Each hydraulic cylinder of a press brake stands in front of a side frame, and this flange joins the two. Sizes in mm: x from the frame's middle plane, y back from the cylinder's axis, z up from the cylinder's lower end.
- The cylinder pushes up with 1.6 MN at y 0, at every stroke.
- Cylinder: 360 wide, 545 high, back face at y 260. Above z 430 its back steps forward to y 190, which leaves a level ledge. It is brought in from the front.
- Its back has six M36 threads, at x ±115 and z 40, 98 and 156. Their screws are driven from behind.
- Frame: a steel plate 150 thick, front edge at y 260, top at z 545. It may be cut out to suit.
- A cable distributor, 96 × 60, stands on top at x 130, y 220. Two M4 screws, 84 apart along x, hold it and reach 10 deep into the flange.
- 40 a year, for use indoors.

Screws alone can't hold the thrust. Six M36 at about 500 kN each and a friction of 0.15 resist 450 kN, against 1.6 MN. So the flange has a lip over the cylinder's ledge. Corner radius and bevel leave 45 mm of contact: 1.6 MN / (360 × 45) = 99 N/mm².

The lip is 115 high. At its root it bends with 1.6 MN × 35 / (360 × 115² / 6) = 71 N/mm². Its front stays 0.5 mm clear of the cylinder, so the lower back face alone sets the cylinder front to back.

The thrust acts in front of the lip and tilts the cylinder's foot away from the frame. The six screws hold against that. At 360 wide, the flange lets them pass beside the 150 mm frame.

It reaches 140 below the cylinder to lengthen the seam to the frame. The seam's upright part of 625 mm then sees 1.6 MN × 360 / (150 × 625² / 6) = 59 N/mm².

It is milled from an S355 block, which welds well to the frame. Seat, lip and holes are finished after welding.

The model, in OpenSCAD:

```openscad
// Cylinder flange.
// Its lip takes the cylinder's thrust, and the screws the tilt

$fn = 96;
eps = 0.1;

// The two ends of a size about its middle.
function span(size, middle = 0) = [middle - size / 2, middle + size / 2];

// Evenly spaced places about a middle.
function row(count, pitch, middle = 0) =
    [for (k = [0 : count - 1]) middle + pitch * (k - (count - 1) / 2)];

CLEARANCE = 39;  // M36
FRAME_TOP = 2745;
FRAME_FACE = 260;

// a cylinder's flange is let into the frame and reaches below the cylinder
FLANGE_BACK = 360;
FLANGE_DROP = 140;
FLANGE_HEEL = 60;

CYLINDER_W = 360;
CYLINDER_Z = 2200;
CYLINDER_H = FRAME_TOP - CYLINDER_Z;
CYLINDER_SCREWS = [for (x = span(230), z = row(3, 58, 98)) [x, z]];

// the thick back wall ends in a ledge, which thrusts against the flange's lip
LEDGE_Y = 190;
LEDGE_Z = 430;
LEDGE_R = 12;
LIP_GAP = 0.5;

// profile corners in y, z
LIP = [
    for (i = [0 : $fn / 4])
        let (a = i * 360 / $fn)
        [FRAME_FACE - LEDGE_R + LEDGE_R * cos(a), LEDGE_Z - LEDGE_R + LEDGE_R * sin(a)],
    [LEDGE_Y + LIP_GAP + LEDGE_R, LEDGE_Z],
    [LEDGE_Y + LIP_GAP, LEDGE_Z + LEDGE_R],
    [LEDGE_Y + LIP_GAP, CYLINDER_H]
];
FLANGE_SEAM = [
    [FLANGE_BACK, CYLINDER_H],
    [FLANGE_BACK, FLANGE_HEEL - FLANGE_DROP],
    [FLANGE_BACK - FLANGE_HEEL, -FLANGE_DROP],
    [FRAME_FACE, -FLANGE_DROP]
];

DISTRIBUTOR_AT = [130, 220];
DISTRIBUTOR_SCREWS = span(84);
DISTRIBUTOR_THREAD = 4;  // tapped holes are drawn at their major diameter
DISTRIBUTOR_DEPTH = 14;

module cylinder_flange() {
    difference() {
        // welded through the frame's whole thickness by a K seam, tested by ultrasound, its toes ground; the seam is drawn filled
        rotate([90, 0, 90])
            linear_extrude(CYLINDER_W, center = true)
                polygon(concat(LIP, FLANGE_SEAM));

        for (p = CYLINDER_SCREWS)
            translate([p[0], FRAME_FACE - eps, p[1]])
                rotate([-90, 0, 0])
                    cylinder(d = CLEARANCE, h = FLANGE_BACK - FRAME_FACE + 2 * eps);

        for (x = DISTRIBUTOR_SCREWS)
            translate([DISTRIBUTOR_AT[0] + x, DISTRIBUTOR_AT[1], CYLINDER_H - DISTRIBUTOR_DEPTH])
                cylinder(d = DISTRIBUTOR_THREAD, h = DISTRIBUTOR_DEPTH + eps);
    }
}

cylinder_flange();
```
